This part closes the connector box at the back of a robot's base and carries everything that plugs in there. Heights are from the floor, sideways sizes from the box's middle.

The box has a machined rim, 430 wide and from 18 to 203 high, 16 mm broad, with a gasket. Eight M6 threads lie at ±70 and ±207, at heights 26 and 195. Two size 24B sockets go on from outside. Each needs a 112 × 35 cut-out and four M4 screws on 130 × 32, and is 150 × 44 overall. A lid of 160 × 120, with M5 screws on 144 × 104, carries a 120 × 80 battery board that must pass through with it. An earth terminal, M5, goes on the inside.

The leads leave through seals on the front wall, whose near face is 125 in from the rim, around 30 to the right, and need room to bend. IP54. 300 a year.

A flat plate covers the rim. It is 6 mm S235, so that the M4 and M5 threads can be tapped straight into it, with more than seven turns each, and no nuts are needed inside.

The two sockets sit one above the other, 122 to the left, at heights 62 and 152, with 46 mm between their housings. From there the leads have 152 mm of sideways run to the wall's openings, and cross the box in two easy arcs. The battery window is on the other side, 110 to the right. At 128 × 88 it passes the board with 4 mm all round, and leaves 16 mm of plate under the lid's gasket.

The earth thread lies between the two groups, and its surface is masked in painting, for bare contact. Like the M4 and the other M5 threads it goes right through the plate, so all their screws are set with thread sealant, to keep IP54.

The outline and windows are laser-cut and the threads drilled in a jig. A 0.5 chamfer runs round the outer face, where hands touch it.

The part in FreeCAD (millimetres):

```python
"""Connector plate."""

import FreeCAD as App
import Part
from FreeCAD import Vector

METRIC = {3: (0.5, 3.4, 6.5, 5.5, 2.5), 4: (0.7, 4.5, 8, 7, 3), 5: (0.8, 5.5, 10, 8.5, 4), 6: (1, 6.6, 11, 10, 5), 8: (1.25, 9, 15, 13, 6),
          10: (1.5, 11, 18, 16, 8), 12: (1.75, 13.5, 20, 18, 10), 16: (2, 17.5, 26, 24, 14), 20: (2.5, 22, 33, 30, 17)}
BOX_W = 430
BOX_Z = (18, 203)
PLATE_T = 6
PLATE_EDGE = 0.5  # chamfer round the outer face of the connector plate
HEAVY_HOLES = (130, 32)
HEAVY_CUTOUT = (112, 35)
HEAVY_AT, EARTH_AT = ((122, 62), (122, 152)), (20, 107)  # x, y on the plate
BATTERY_WINDOW = (128, 88)
BATTERY_SCREWS = (144, 104)
BOARD_AT = (-110, 110)


def oblong(at, length, width, radius):
    """A rectangle with round corners, as thick as the plate."""
    block = Part.makeBox(length, width, PLATE_T, Vector(at[0] - length / 2, at[1] - width / 2, 0))
    corners = [e for e in block.Edges if abs(e.Vertexes[0].Z - e.Vertexes[1].Z) > 0.01]
    return block.makeFillet(radius, corners)


def drills(points, d):
    """Cylinders that reach through the plate."""
    return [Part.makeCylinder(d / 2, PLATE_T + 2, Vector(x, y, -1)) for x, y in points]


CORNERS = [(sx, sy) for sx in (1, -1) for sy in (1, -1)]
BOX_MID = sum(BOX_Z) / 2
BOX_SCREWS = [(y, z) for y in (-207, -70, 70, 207) for z in (BOX_Z[0] + 8, BOX_Z[1] - 8)]


def pattern(size, at=(0, 0)):
    return [(at[0] + sx * size[0] / 2, at[1] + sy * size[1] / 2) for sx, sy in CORNERS]


def box_flat(*windows):
    """The connector plate as seen from inside the box: x runs to the robot's left, y up from the floor."""
    plate = oblong((0, BOX_MID), BOX_W, BOX_Z[1] - BOX_Z[0], 5)
    return plate.cut(drills(BOX_SCREWS, METRIC[6][1]) + list(windows))


def connector_flat():
    return box_flat(*[oblong(at, *HEAVY_CUTOUT, 2) for at in HEAVY_AT], oblong(BOARD_AT, *BATTERY_WINDOW, 4))


PLATE_HOLES = (drills([p for at in HEAVY_AT for p in pattern(HEAVY_HOLES, at)], 4)  # socket screws
               + drills([EARTH_AT], 5)  # earth screw
               + drills(pattern(BATTERY_SCREWS, BOARD_AT), 5))  # lid screws

piece = connector_flat()
outer_face = min(piece.Faces, key=lambda f: f.CenterOfMass.z)
piece = piece.makeChamfer(PLATE_EDGE, outer_face.OuterWire.Edges)
piece = piece.cut(PLATE_HOLES)

result = piece
Part.show(result)
```
